Design the housing of a compressed-air regulator. Air enters left, drops into a filter bowl, returns up through a valve and leaves right. The datum is where the pipe axis crosses the vertical valve axis.

- Left and right: G3/8 ports, faces at 26.5 mm. A spacer's two rails, 3 × 1.6 mm, enter the right face at ±15 mm height. Clamps pull there on 30° wedge lips, 38 mm across.
- Front and rear: G1/8 outlet-pressure ports, faces at 26.5 mm.
- 20 mm up: bonnet, four M4 screws at ±18 and ±20 mm, over a diaphragm bead of 41.9 mm mean diameter.
- Valve: 9 mm seat 7 mm down, closed from below by rubber; 4 mm stem; M18 × 1 guide from 19 mm down.
- Bowl: 43 mm seal; four 16 mm lugs, 49.2 mm across, turn 45° onto a ledge 23.5 mm down.

Supply is 1.0 MPa, proof 1.5 MPa, when the bowl pulls 2,180 N. Wet air, 5 to 60 °C. 100,000 a year.

Supply air and outlet air cross inside this part and must meet only at the valve. Die-cast aluminium A380 brings the gallery, chamber and wedge lips straight from the tool; seats, bores and threads are machined. Machining opens pores, so the casting is impregnated with resin before painting.

Inlet air goes down through a gallery round the valve boss. The gallery stops short of the outlet side: its roof is 7.5 mm below the pipe axis, and the port thread there reaches down 8.3 mm. The 9 mm seat is a narrow rim raised 1 mm, so the rubber meets only that rim. An 8 mm passage leads to the outlet, and a 2 mm hole rises from it to the diaphragm.

The bowl's ledge is 3.5 mm thick. At proof the lugs bend it at 2,180 × 1.2 / (64 × 3.5² / 6) = 20 MPa. A 30° cone leads the bowl's O-ring into its bore. Blind pockets keep the walls even.

CAD program (build123d, mm):

```python
"""Regulator body."""

from math import radians, tan
from build123d import *

STOCK = 0.4  # left on castings for machining
DRAFT = 2  # die castings
SUB = Mode.SUBTRACT
BODY, FRONT_W, PAD_W, CORNER_R = 53, 45, 38, 4
SKIRT_Z, WAIST_Z, RIDGE_W, BLOCK_W = -27, 9.5, 26, 27
LIP_T, WEDGE = 2, 30  # wedge lips under the clamps
RAIL_Z, RAIL_H, RAIL_OUT = 15, 3, 1.6
PORT_D = 16.66
PORT_L = 12.5
PORT_DRILL = 15
PORT_DEPTH = 14.7
LEDGE_D, LEDGE_Z, RACE_D, RACE_H, NOTCH_W = 46, -23.5, 50, 2, 16.8  # bayonet
SEAL_D, CEILING_Z = 43, -13  # bowl seat
LEAD, LEAD_W, SEAL_LEAD = 30, 0.35, 1.45  # cones that lead O-rings in: angle, usual width, width at the bowl seat
DECK_Z = 20
BARREL_D = 40  # between the clamps
CHAMBER_D, CHAMBER_Z, RIM_D, RIM_H, RIM_GROOVE, RIM_DEPTH = 35, 11, 44.4, 0.8, 2.5, 2.4  # diaphragm chamber
SEAT_D, SEAT_Z, THROAT_Z, OUTLET_D, STEM_D = 9, -7, 5, 8, 4  # valve
BOSS_D, BOSS_Z, GUIDE_M, GUIDE_P, GUIDE_L = 24, -19, 18, 1, 9.5  # seat of the valve guide
SENSE_X, SENSE_D = 9, 2
GAUGE_D = 9.73
GAUGE_L = 8.5
GAUGE_DRILL = 8.8
GAUGE_BOSS = 16
GLAND_H, GLAND_GAP = 2, 1.2  # recess for an O-ring of 1.5 cord
SCREW_X = 18
SCREW_Y = 20


def slope(height, degrees=DRAFT):
    return height * tan(radians(degrees))


def outline(points, plane=Plane.XY):
    """A face through corners (u, v), or (u, v, radius) where they are rounded."""
    with BuildSketch(plane) as sketch:
        Polygon(*[p[:2] for p in points], align=None)
        for u, v, radius in (p for p in points if len(p) == 3):
            fillet(sketch.vertices().sort_by_distance((u, v, 0))[0], radius)
    return sketch.sketch


def mirrored(half):
    """The corners of a shape that is symmetric about its v axis."""
    return [*half, *[(-u, *rest) for u, *rest in reversed(half) if u]]


def turned(*profile, at=(0, 0, 0), along=(0, 0, 1), mode=Mode.ADD):
    """Revolves corners (radius, height) into the piece that is being built."""
    plane = Plane(at, z_dir=along)
    revolve(outline(profile, Plane(at, plane.x_dir, -plane.y_dir)), Axis(at, along), mode=mode)


def hole(at, along, *steps, draft=0):
    """A stepped hole: (diameter, depth) for each step. Cored holes narrow by their draft."""
    profile, start = [(0, 0)], 0
    for d, depth in steps:
        profile += [(d / 2, start), (d / 2 - slope(depth - start, draft), depth)]
        start = depth
    turned(*profile, (0, start), at=at, along=along, mode=SUB)


def cored(at, along, d, depth, draft=DRAFT):
    """A blind pocket with draft and a rounded floor."""
    turned((0, 0), (d / 2, 0), (d / 2 - slope(depth, draft), depth, 0.8), (0, depth), at=at, along=along, mode=SUB)


def groove(root_d, z, width, outer_d):
    turned((root_d / 2, z), (outer_d / 2, z), (outer_d / 2, z + width), (root_d / 2, z + width), mode=SUB)


def lead_in(at, along, d, width=LEAD_W):
    """The cone at the mouth of a bore that an O-ring enters."""
    turned((d / 2, 0), (d / 2 + width, 0), (d / 2, slope(width, 90 - LEAD)), at=at, along=along, mode=SUB)


UP, DOWN = (0, 0, 1), (0, 0, -1)
SIDES = (1, -1)
CORNERS = [(i, j) for i in SIDES for j in SIDES]


def body_plan(length, z):
    half = [(FRONT_W / 2 - 0.3, -BODY / 2, CORNER_R), (FRONT_W / 2, -PAD_W / 2, 0.8), (length / 2, -PAD_W / 2)]
    return outline(mirrored(half + [(u, -v, *r) for u, v, *r in reversed(half)]), Plane.XY.offset(z))


def lip_back(y):
    """Thickness of a wedge lip at y from the axis."""
    return LIP_T + slope(PAD_W / 2 - y, WEDGE)


def add_lips(top):
    for i, j in CORNERS:
        lip = [(-STOCK, RIDGE_W / 2), (lip_back(RIDGE_W / 2), RIDGE_W / 2), (LIP_T, PAD_W / 2), (-STOCK, PAD_W / 2)]
        extrude(outline([(i * (BODY / 2 - x), j * y) for x, y in lip], Plane.XY.offset(-WAIST_Z - 1)), top + WAIST_Z + 1)


def core_module():
    """As cast: bowl seat, bayonet notches, port cores, grooves for the spacer's rails and flow arrow."""
    race_z, r = LEDGE_Z + RACE_H, SEAL_D / 2
    turned((0, SKIRT_Z), (LEDGE_D / 2 - 0.3, SKIRT_Z), (LEDGE_D / 2 - 0.5, race_z), (r - 0.25, race_z + 2),
           (r - 0.45, CEILING_Z), (0, CEILING_Z), mode=SUB)
    for size in ((NOTCH_W, RACE_D), (RACE_D, NOTCH_W)):
        with BuildSketch(Plane.XY.offset(SKIRT_Z)) as notches:
            RectangleRounded(*size, 0.8)
        extrude(notches.sketch, race_z - SKIRT_Z, taper=1.5, mode=SUB)
    for i, j in CORNERS:
        cored((i * 18, j * 22, SKIRT_Z), UP, 4.4, 13)
    for i in SIDES:
        hole((i * (BODY / 2 + STOCK), 0, 0), (-i, 0, 0), (PORT_DRILL, PORT_DEPTH), draft=DRAFT)
    with Locations(*[(i * BODY / 2, 0, j * RAIL_Z) for i, j in CORNERS]):
        Box(2 * RAIL_OUT + 0.6, BODY, RAIL_H + 0.4, mode=SUB)
    arrow = mirrored([(0, 9), (3.5, 2), (1.25, 2), (1.25, -9)])  # on the back
    extrude(outline(arrow, Plane((0, BODY / 2, -RAIL_Z), UP, (0, 1, 0))), 0.5, both=True, mode=SUB)


def machine_module():
    """Bowl seat, bayonet race, port faces and G3/8 ports."""
    hole((0, 0, SKIRT_Z), UP, (LEDGE_D, LEDGE_Z - SKIRT_Z))
    hole((0, 0, LEDGE_Z), UP, (RACE_D, RACE_H))
    for i in SIDES:
        split(bisect_by=Plane((i * BODY / 2, 0, 0), z_dir=(-i, 0, 0)))
        hole((i * BODY / 2, 0, 0), (-i, 0, 0), (PORT_D, PORT_L), (PORT_DRILL, PORT_DEPTH))
    turned((SEAL_D / 2 - 1, SKIRT_Z), (SEAL_D / 2, SKIRT_Z), (SEAL_D / 2, CEILING_Z), (SEAL_D / 2 - 1, CEILING_Z), mode=SUB)
    lead_in((0, 0, LEDGE_Z + RACE_H), UP, SEAL_D, SEAL_LEAD)


def regulator_casting():
    with BuildPart() as part:
        extrude(body_plan(BODY + 2 * STOCK, SKIRT_Z), DECK_Z + STOCK - SKIRT_Z)
        for j in SIDES:  # the waist that takes the clamps
            with BuildSketch(Plane((0, j * BODY / 2, 0), (1, 0, 0), (0, -j, 0))):
                Rectangle(2 * BODY, 2 * WAIST_Z + 0.4)
                with Locations((0, j * 5)):
                    RectangleRounded(BLOCK_W - 1, 2 * WAIST_Z, 3)
            extrude(amount=(BODY - RIDGE_W) / 2, taper=1.5, mode=SUB)
        turned((0, -WAIST_Z - 1), (BARREL_D / 2, -WAIST_Z - 1), (BARREL_D / 2, DECK_Z), (0, DECK_Z))
        for j in SIDES:
            turned((0, 0), (GAUGE_BOSS / 2 + 0.5, 0), (GAUGE_BOSS / 2, (BODY - RIDGE_W) / 2), (0, (BODY - RIDGE_W) / 2), at=(0, j * RIDGE_W / 2, 0), along=(0, j, 0))
        add_lips(WAIST_Z + 1)
        core_module()
        # inlet gallery round the valve boss, and its window into the inlet port
        for arc, start, top in ((288, 36, SEAT_Z - 0.5), (56, 152, -2)):
            rise = top - CEILING_Z
            section = [(BOSS_D / 2, CEILING_Z), (16.5, CEILING_Z), (16.5 - slope(rise), top, 0.8), (BOSS_D / 2 + slope(rise), top, 0.8)]
            revolve(outline(section, Plane.XZ.rotated((0, 0, start))), Axis.Z, arc, mode=SUB)
        # valve boss, valve chamber with its raised seat, and throat
        turned((0, CEILING_Z), (BOSS_D / 2, CEILING_Z), (BOSS_D / 2 - 0.25, BOSS_Z), (0, BOSS_Z))
        turned((0, BOSS_Z), (8, BOSS_Z), (7.5, SEAT_Z + 1, 0.6), (5.4, SEAT_Z + 1, 0.6), (4.8, SEAT_Z - STOCK), (4, SEAT_Z - STOCK),
               (3.5, THROAT_Z - STOCK), (0, THROAT_Z - STOCK), mode=SUB)
        # diaphragm chamber, with pockets that keep the walls even
        cored((0, 0, DECK_Z + STOCK), DOWN, CHAMBER_D + 1, DECK_Z + STOCK - CHAMBER_Z)
        for i, j in CORNERS:
            cored((i * 7.2, j * 10, CHAMBER_Z), DOWN, 7.5, 15)
            cored((i * 22, j * 13.2, DECK_Z + STOCK), DOWN, 3.6, 9)
            cored((i * SCREW_X, j * SCREW_Y, DECK_Z + STOCK), DOWN, 3.1, 7)
        for j in SIDES:
            cored((0, j * BODY / 2, 0), (0, -j, 0), GAUGE_DRILL - 0.6, GAUGE_L + 1)
    return part.part


with BuildPart() as part:
    add(regulator_casting())
    machine_module()
    split(bisect_by=Plane.XY.offset(DECK_Z), keep=Keep.BOTTOM)
    hole((0, 0, DECK_Z), DOWN, (RIM_D, RIM_H))
    groove(RIM_D - 2 * RIM_GROOVE, DECK_Z - RIM_DEPTH, RIM_DEPTH, RIM_D)
    for i, j in CORNERS:
        hole((i * SCREW_X, j * SCREW_Y, DECK_Z), DOWN, (4, 12))
    hole((0, 0, BOSS_Z), UP, (GUIDE_M + 2 * GLAND_GAP, GLAND_H), (GUIDE_M, GUIDE_L), (GUIDE_M - GUIDE_P, SEAT_Z - BOSS_Z),
         (SEAT_D, THROAT_Z - BOSS_Z), (STEM_D + 0.1, DECK_Z - BOSS_Z))
    lead_in((0, 0, BOSS_Z), UP, GUIDE_M + 2 * GLAND_GAP)
    hole((0, 0, 0), (1, 0, 0), (OUTLET_D, BODY / 2))
    hole((SENSE_X, 0, 0), UP, (SENSE_D, DECK_Z))
    for j in SIDES:
        hole((0, j * BODY / 2, 0), (0, -j, 0), (GAUGE_D, GAUGE_L), (GAUGE_DRILL, GAUGE_L + 1.7), (3, BODY / 2))

result = part.part
```
